A table's linear bed has a separate cover above it, and the carriage reaches out through the gap between the two. The cover can therefore be held only at its ends. This part closes each end and carries the cover. Heights are from the base's rim, sideways sizes from the bed's middle.

- Bed: 120 mm wide, sides up to 12 high; M3 threads in its end at ±44.5, 8.5 high.
- Cover: 120 mm wide, from 23 to 29 high; M3 threads in its end at ±55.5, 26 high. Its end is flush with the bed's.
- The part must not rest on the rim.
- A hand on the cover presses with 50 N, shared by both ends.
- Oil and fingers are to stay out.
- 1,200 a year.

The cap is a plate that works in its own plane: the cover hangs on its two upper screws and the bed holds its two lower ones. Each cap sees 25 N, which means almost nothing to a sheet loaded edgewise, so 1.5 mm of 5052 is enough. It is laser-cut flat, without a bend, and anodised.

It is 120 x 28.5 mm. It follows the cover's top and sides, and its lower edge stops 0.5 mm above the rim, so the screws rather than the rim set its height. Left open, that 0.5 mm slit would let in oil that runs down the cap. A bead of oil-proof sealant therefore fills it over the full 120 mm at each end, once the cap is screwed on; it is soft and carries nothing. To take the cap off, the bead is cut, and a new one is laid afterwards. At the end the cap closes the 11 mm gap between bed and cover.

The four holes are 3.2 mm rather than the usual 3.4, because their play becomes the cover's play. The upper ones are 3 mm from the top edge, which leaves 1.4 mm of metal and just keeps a pan head within the outline.

CAD program (CadQuery, mm):

```python
"""Y end cap, drawn flat: x from the bed's middle, y up from the bed's rail seat, which lies 3 mm below the base's rim."""

import cadquery as cq

BASE_TOP = 135
PLAY = 0.5  # above the rim; filled with oil-proof sealant once the cap is screwed on
Y_SEAT = 132
Y_BED_HALF = 60
Y_COVER_TOP, Y_CAP_T = 32, 1.5
Y_CAP_LOW, Y_CAP_HIGH = (44.5, 11.5), (55.5, 29)

Y_CAP_SCREWS = [(s * b, c) for b, c in (Y_CAP_LOW, Y_CAP_HIGH) for s in (-1, 1)]

y_low = BASE_TOP + PLAY - Y_SEAT

cap = (
    cq.Workplane("XY")
    .center(0, (y_low + Y_COVER_TOP) / 2)
    .rect(2 * Y_BED_HALF, Y_COVER_TOP - y_low)
    .extrude(Y_CAP_T)
    .edges("|Z")
    .fillet(1)
)
screw_holes = cq.Workplane("XY").pushPoints(Y_CAP_SCREWS).circle(3.2 / 2).extrude(Y_CAP_T)

result = cap.cut(screw_holes)
```
